Three of these planets share the load in a robot joint, so we need 4,500 a year. Each runs 14 mm from the main axis, between a 12-tooth sun with a profile shift of +0.5 and a fixed ring of 99 teeth, both module 0.5 and 20 degrees. It turns on a 5 x 8 x 8 needle cage over a hardened 5 mm pin (m6). Hardened washers, 10 mm across, stand at both ends, 8 mm apart; the faces that hold the pin lie 0.5 mm behind them. At peak the pin carries 714 N, half from each mesh, and contact stress against the sun is about 1,450 MPa. Speed on the pin reaches 550 rpm, in both directions. Total backlash in each mesh should be about 0.06 mm. Grease is for life.

The needles run directly in the planet's bore, and the sun loads its teeth to 1,450 MPa. Both surfaces must be hard, so it is 16MnCr5, turned, hobbed on its bore and case-hardened. The case is thin, because a module 0.5 tooth is less than 0.8 mm thick at the pitch circle and needs a tough core.

The ring and the 14 mm radius fix 43 teeth: 99 - 2 × 14 / 0.5. Each tooth is thinned by 0.03 mm, half the backlash of a mesh. The bore is honed to 8.02 mm, which leaves the needles about 0.015 mm of play.

Overall width is 7.9 mm, for 0.1 mm of end play between the washers. Only a 14 mm hub, raised 0.5 mm on each side, touches them, so just these small faces need grinding and the teeth stay clear of their neighbours. That leaves 6.9 mm of tooth width, with chamfered ends that help the gears to enter mesh.

CAD program (build123d, mm):

```python
"""Planet gear."""

import math
from build123d import *

BREAK = 0.3  # edge breaks and lead-ins
NEEDLE_CAGE = (5, 8, 8)  # K5x8x8
MODULE = 0.5
PRESSURE_ANGLE = 20
PLANET_TEETH = 43
TOOTH_PLAY = 0.03
PLANET_TIP_D = MODULE * (PLANET_TEETH + 2)
END_PLAY = 0.1
PLANET_W, PLANET_HUB_D, PLANET_HUB_H = NEEDLE_CAGE[2] - END_PLAY, 14, 0.5
PLANET_BORE = NEEDLE_CAGE[1] + 0.02  # leaves the needles 0.015 of play on an m6 pin
PLANET_LEAD_IN = 0.3


def polar(r, angle):
    return r * math.cos(math.radians(angle)), r * math.sin(math.radians(angle))


def half_section(*corners):
    """The sketch of a turned piece, from its corners: (diameter, z) or (diameter, z, chamfer)."""
    with BuildSketch(Plane.XZ) as section:
        Polygon(*[(d / 2, z) for d, z, *_ in corners], align=None)
        for d, z, size in (corner for corner in corners if len(corner) == 3):
            chamfer(section.vertices().sort_by_distance((d / 2, z, 0))[0], size)
    return section.sketch


def flank(teeth, from_d, to_d, shift=0.0, play=TOOTH_PLAY):
    """(radius, degrees from the tooth's middle) along an involute flank."""
    alpha = math.radians(PRESSURE_ANGLE)
    base = MODULE * teeth / 2 * math.cos(alpha)
    half = (math.pi / 2 + 2 * shift * math.tan(alpha) - play / MODULE) / teeth + math.tan(alpha) - alpha
    radii = [(from_d + (to_d - from_d) * k / 4) / 2 for k in range(5)]
    rolls = [math.acos(min(base / r, 1)) for r in radii]
    return [(r, math.degrees(half - math.tan(a) + a)) for r, a in zip(radii, rolls)]


def toothed(teeth, side):
    """A wheel's outline from one flank, with a tooth on +x."""
    (root, foot), (tip, top), pitch = side[0], side[-1], 360 / teeth
    with BuildLine() as tooth:
        Spline(*[polar(r, -t) for r, t in side])
        ThreePointArc(polar(tip, -top), (tip, 0), polar(tip, top))
        Spline(*[polar(r, t) for r, t in reversed(side)])
        ThreePointArc(polar(root, foot), polar(root, pitch / 2), polar(root, pitch - foot))
    with BuildSketch() as wheel:
        make_face([edge.rotate(Axis.Z, k * pitch) for k in range(teeth) for edge in tooth.edges()])
    return wheel.sketch


PLANET_FLANK = flank(PLANET_TEETH, MODULE * (PLANET_TEETH - 2.5), PLANET_TIP_D)

bore, top, lead_in = PLANET_BORE, PLANET_W - PLANET_HUB_H, PLANET_LEAD_IN + 0.5
with BuildPart() as planet:
    revolve(half_section(
        (bore, 0, BREAK), (PLANET_HUB_D, 0), (PLANET_HUB_D, PLANET_HUB_H), (PLANET_TIP_D + 1, PLANET_HUB_H, lead_in),
        (PLANET_TIP_D + 1, top, lead_in), (PLANET_HUB_D, top), (PLANET_HUB_D, PLANET_W), (bore, PLANET_W, BREAK)), Axis.Z)
    extrude(toothed(PLANET_TEETH, PLANET_FLANK), amount=PLANET_W, mode=Mode.INTERSECT)

result = planet.part
```
